Gloved fingers set a chemical valve with this knob, up to 2 N·m in rough hands. Zero is the top of the valve's fixed bearing tower, 16 mm wide. The stem rises from it as a 9 mm square with corners at 12 mm, up to +12 mm, tapped M3 for a 12 mm screw with washers; 0.2 mm of end float is wanted. Below, a 27.5 mm lock ring spans -15.5 to -8 mm and must stay within reach of the fingers. A brake ring on it presses upward with about 59 N on a cone 20° to the axis, 27.5 mm in diameter at -6.8 mm and 24.7 mm at -3 mm. A snap-on cap covers the screw: its two arms, 4 mm wide and 1 mm thick, have outer faces 17.4 mm apart and 0.45 mm barbs that hook 4 mm below its seat. Keep the top under +30 mm. Acid fumes reach it; 10,000 a year.

PP stands the fumes, moulds cheaply and has enough strength for a hand-sized part.

The knob is 34 mm across and 31.5 mm high. Its skirt starts at -11 mm, which leaves 4.5 mm of the tight lock ring exposed, with 0.25 mm of clearance round it. Six flutes, 1.8 mm deep, give the fingers hold. The coring follows them with about 3 mm of wall, so there are no thick lumps to sink.

The backs of the flutes stand inward, and that is where the brake's conical seat is cut: six lands instead of a separate ring.

The hub starts at +0.2 mm, which sets the end float. Its 9.3 mm square socket runs the full height of the stem's square, under a 3 mm floor for the screw. The hub is flattened to 13 mm, since a full 16 mm round would fill the space the cap's arms need. They pass through two windows and hook under a 4 mm deck.

The model, in CadQuery:

```python
"""Knob. Z runs up from the underside of the valve's base, so the brief's zero is at BEARING_TOP, Z = 78."""

from math import radians, tan
import cadquery as cq

DRAFT = 0.6
PLAY = 0.3
SCREW_HOLE = 3.4
BEARING_TOP = 78
LOCK_D = 27.5
LOCK_TOP = 70
END_FLOAT = 0.2
BRAKE_Z = 71.2
BRAKE_ANGLE = 20
BRAKE_SLOPE = 2 * tan(radians(BRAKE_ANGLE))
KNOB_D, KNOB_Z, KNOB_TOP, KNOB_BAND, KNOB_TAPER = 34, 67, 98.5, 4, 1
FLUTES = 6
FLUTE_R = 8
FLUTE_DEPTH = 1.8
HUB_D, HUB_AF, KNOB_WALL, WELL_D, WELL_Z, DECK_T = 16, 13, 3, 7.5, 93, 4
ARM_X, ARM_W, ARM_T, BARB = 8.7, 4, 1, 0.45
STEM_D = 12
STEM_TOP = 90
STEM_AF = 9


def section(*points):
    """Half section of a round piece, from (diameter, height)."""
    return cq.Workplane("XZ").polyline([(d / 2, z) for d, z in points]).close()


def squared_circle(diameter, across_flats):
    """Circle with four flats."""
    return cq.Sketch().circle(diameter / 2).rect(across_flats, across_flats, mode="i")


deck, hub = KNOB_TOP - DECK_T, BEARING_TOP + END_FLOAT
flute_centre = KNOB_D / 2 - FLUTE_DEPTH + FLUTE_R
height = KNOB_TOP - KNOB_Z
taper = tan(radians(KNOB_TAPER))

knob = cq.Workplane(
    obj=cq.Solid.makeCone(KNOB_D / 2, KNOB_D / 2 - height * taper, height, cq.Vector(0, 0, KNOB_Z))
)

# flutes
flute = cq.Solid.makeCone(FLUTE_R, FLUTE_R + height * taper, height)
flutes = (
    cq.Workplane("XY", origin=(0, 0, KNOB_Z + KNOB_BAND))
    .polarArray(flute_centre, 0, 360, FLUTES)
    .eachpoint(lambda loc: flute.moved(loc), True)
)
knob = knob.cut(flutes)
knob = knob.edges().filter(lambda e: KNOB_Z + 2 * KNOB_BAND < e.Center().z < deck).fillet(2)
knob = knob.faces(">Z").edges().fillet(1.2)

# mouth round the lock ring
mouth_r, mouth_h = KNOB_D / 2 - KNOB_WALL, LOCK_TOP - KNOB_Z
mouth = cq.Solid.makeCone(mouth_r + mouth_h * taper, mouth_r, mouth_h, cq.Vector(0, 0, KNOB_Z))
knob = knob.cut(cq.Workplane(obj=mouth))

# coring
core = (
    cq.Sketch()
    .circle(KNOB_D / 2 - KNOB_WALL)
    .parray(flute_centre, 0, 360, FLUTES)
    .circle(FLUTE_R + KNOB_WALL, mode="s")
    .reset()
)
knob = knob.cut(
    cq.Workplane("XY", origin=(0, 0, LOCK_TOP)).placeSketch(core).extrude(deck - LOCK_TOP, taper=KNOB_TAPER)
)

# Conical seat for the brake ring, in the backs of the flutes
seat = section(
    (0, LOCK_TOP),
    (KNOB_D - 2 * KNOB_WALL, LOCK_TOP),
    (LOCK_D + BRAKE_SLOPE * 0.6, BRAKE_Z - 0.6),
    (LOCK_D - BRAKE_SLOPE * (hub - BRAKE_Z), hub),
    (0, hub),
).revolve(360, (0, 0, 0), (0, 1, 0))
knob = knob.cut(seat)

# hub
hub_growth = 2 * (deck - hub) * tan(radians(DRAFT))
knob = knob.union(
    cq.Workplane("XY", origin=(0, 0, hub))
    .placeSketch(
        squared_circle(HUB_D, HUB_AF),
        squared_circle(HUB_D + hub_growth, HUB_AF + hub_growth).moved(cq.Location((0, 0, deck - hub))),
    )
    .loft()
)
knob = (
    knob.faces("-Z")
    .faces(">Z")
    .edges(cq.selectors.BoxSelector((-HUB_D / 2, -HUB_D / 2, deck - 1), (HUB_D / 2, HUB_D / 2, deck + 1)))
    .fillet(0.3)
)

# socket for the stem's square
knob = knob.cut(
    cq.Workplane("XY", origin=(0, 0, hub))
    .placeSketch(squared_circle(STEM_D + PLAY, STEM_AF + PLAY))
    .extrude(STEM_TOP - hub, taper=DRAFT)
)

# screw well
well = cq.Solid.makeCone(WELL_D / 2, WELL_D / 2 + 0.2, KNOB_TOP - WELL_Z, cq.Vector(0, 0, WELL_Z))
knob = knob.cut(cq.Workplane(obj=well))
knob = knob.cut(cq.Workplane("XY").circle(SCREW_HOLE / 2).extrude(KNOB_TOP))

# windows for the cap's arms
window_t, window_w = ARM_T + BARB + PLAY, ARM_W + PLAY
window_growth = 2 * DECK_T * tan(radians(1))
window = (
    cq.Workplane("XY", origin=(ARM_X - window_t / 2, 0, deck))
    .rect(window_t, window_w)
    .workplane(offset=DECK_T)
    .rect(window_t + window_growth, window_w + window_growth)
    .loft()
)
knob = knob.cut(window).cut(window.rotate((0, 0, 0), (0, 0, 1), 180))

result = knob
```
